Background: a toy tank has a fixed turret on its deck, with two barrels that children will use as handles.

Datum: the deck's top, midway between the barrels' screws. x runs rearward.

- The deck has screw bosses at (2.5, ±20) for 2.2 x 7 mm tapping screws.
- Each barrel ends in a flat steel foot, 6 mm wide and 0.91 mm thick, which lies on the turret's top. It is held by a 2.2 x 7 mm tapping screw at (0, ±10). The foot reaches 3 mm behind its screw.
- Worst load: 3 N upward across one muzzle, 142 mm from its screw.
- A battery holder stands at x = 18.7. The top may be at most 30 mm above the deck.
- One cross-head screwdriver must reach every screw from above.
- 50,000 a year.

The barrel's load pries on its screw: 3 N x 145 mm / 3 mm = 145 N. Each screw therefore runs in a boss below the 2 mm cap and has 6.1 mm of thread. Over π x 2.2 x 6.1 = 42 mm² that is 3.5 MPa, low for ABS.

The cap measures 32 x 34 mm and stands 17.5 mm high. Two legs carry it, with feet outside the cap's edge so that a screwdriver reaches them from above. Each foot has two holes, so the turret can be turned round.

A ring under the cap joins the bosses and stands on the deck. When a barrel is pulled up, the ring's rear bears about 10 mm behind the foot screws, and the two share less than 50 N.

It is moulded in ABS without slides. The legs lean outward and narrow toward the feet for draft. The fluted eye, small holes and notched skirts are decoration.

The model, in build123d:

```python
"""Turret. A perforated cap on a ring, with two legs that end in feet and a notched skirt at front and back."""

import math
from build123d import *

DRAFT, FINE_DRAFT = 1.0, 0.6  # degrees on moulded walls, and on bosses and boxes
PILOT = 1.75
CLEAR = 2.5
SHORT_SCREW = 7
GRID = 5
TURRET_L, TURRET_W, TURRET_H, TURRET_T, TURRET_R, TURRET_WALL, TURRET_EYE = 32, 34, 17.5, 2, 9, 1.5, 9
LEG_L, LEG_T, FOOT_Y, FOOT_T, SKIRT_W, SKIRT_H, TURRET_RING_R = 17, 1.8, 20, 2, 19, 10, 13.2
BARREL_Y = 10
BASE = (Align.CENTER, Align.CENTER, Align.MIN)
SIDES, CENTRE = (-1, 1), [(0, 0)]


def polar(radius, degrees):
    return radius * math.cos(math.radians(degrees)), radius * math.sin(math.radians(degrees))


def lean(height, degrees=DRAFT):
    return abs(height) * math.tan(math.radians(degrees))


def post(places, d, root, tip, draft=FINE_DRAFT, mode=Mode.ADD):
    """Round bosses or core pins along z, d across at the root and drafted toward the tip."""
    ends = (d / 2, d / 2 - lean(tip - root, draft))[:: 1 if tip > root else -1]
    with Locations(*[(x, y, min(root, tip)) for x, y in places]):
        if draft:
            Cone(*ends, abs(tip - root), align=BASE, mode=mode)
        else:
            Cylinder(d / 2, abs(tip - root), align=BASE, mode=mode)


def bore(places, d, mouth, floor, draft=0):
    post(places, d, mouth, floor, draft, Mode.SUBTRACT)


def prism(outline, height, degrees):
    """A level outline raised (or, if height is negative, sunk) with walls that lean in by degrees."""
    face = outline.face()
    solid = Solid.extrude(face, Vector(0, 0, height))
    walls = [f for f in solid.faces() if abs(f.normal_at().Z) < 0.5]
    return solid.draft(walls, Plane(face.center(), z_dir=(0, 0, height)), degrees) if degrees else solid


def block(places, length, width, root, tip, draft=FINE_DRAFT, radius=0, mode=Mode.ADD):
    """Ribs, pads or pockets along z, at size at the root and drafted toward the tip."""
    with BuildSketch(Plane.XY.offset(root)) as outline:
        RectangleRounded(length, width, radius) if radius else Rectangle(length, width)
    with Locations(*places):
        add(prism(outline.sketch, tip - root, draft), mode=mode)


def turret_notches():
    with BuildPart() as notches:
        for plane, places, reach in ((Plane.XZ, (-2.6, 2.6), TURRET_W / 2), (Plane.YZ, (-7.2, -2.4, 2.4, 7.2), TURRET_L / 2)):
            for s in SIDES:
                with BuildSketch(plane.offset(s * (reach - TURRET_WALL - 0.3))):
                    with Locations(*[(u, TURRET_H) for u in places]):
                        Trapezoid(2.4, 8, 88, rotation=180)
                extrude(amount=s * 3)
    return notches.part


def turret_leg(side, thickness, inset=0.0):
    """It leans outward and narrows toward its foot, for draft."""
    under = TURRET_H - TURRET_T
    with BuildPart() as leg:
        for z in (under, 0):
            slope = lean(under - z, FINE_DRAFT)
            with BuildSketch(Plane.XY.offset(z)):
                with Locations((0, side * (TURRET_W / 2 - LEG_T + inset + thickness / 2 + slope))):
                    Rectangle(LEG_L - 2 * slope, thickness)
        loft()
    return leg.part


under = TURRET_H - TURRET_T
with BuildPart() as turret:
    block(CENTRE, TURRET_L, TURRET_W, under, TURRET_H, 0, TURRET_R)
    add([turret_leg(s, LEG_T) for s in SIDES])
    block([(s * (TURRET_L - TURRET_WALL) / 2, 0) for s in SIDES], TURRET_WALL, SKIRT_W, under, TURRET_H - SKIRT_H)
    block([(s * TURRET_L / 2, y) for s in SIDES for y in (-4.8, 0, 4.8)], 2 * TURRET_WALL + 0.2, 2.2, TURRET_H - SKIRT_H, TURRET_H - SKIRT_H + 2.5, mode=Mode.SUBTRACT)
    post(CENTRE, 2 * TURRET_RING_R, under, 0, DRAFT)
    bore(CENTRE, 2 * (TURRET_RING_R - 1.3), 0, under, DRAFT)
    with BuildSketch():
        with Locations(*[(0, s * (FOOT_Y + TURRET_W / 2 - 1) / 2) for s in SIDES]):
            Rectangle(LEG_L - 0.6, FOOT_Y - TURRET_W / 2 + 1)
        with Locations(*[(t * GRID / 2, s * FOOT_Y) for s in SIDES for t in SIDES]):
            Circle(3.1)
            Circle(CLEAR / 2, mode=Mode.SUBTRACT)
    extrude(amount=FOOT_T)
    bore(CENTRE, TURRET_EYE, under, TURRET_H)
    bore([polar(TURRET_EYE / 2, 45 * (k + 0.5)) for k in range(8)], 1.8, under, TURRET_H)  # the eye is fluted
    block([(0, s * (BARREL_Y + 0.2)) for s in SIDES], 4.4, 4.8, under, TURRET_H - SHORT_SCREW, 2)  # bosses for the barrels' screws
    bore([(0, s * BARREL_Y) for s in SIDES], PILOT, TURRET_H - SHORT_SCREW, TURRET_H)
    bore([polar(7, 45 * k) for k in range(8) if k % 4 != 2] + [polar(10, a + s * 25) for a in (0, 180) for s in (-1, 0, 1)] + [(s * 10, t * 12) for s in SIDES for t in SIDES], 1.3, under, TURRET_H)
    add(turret_notches(), mode=Mode.SUBTRACT)

result = turret.part
```
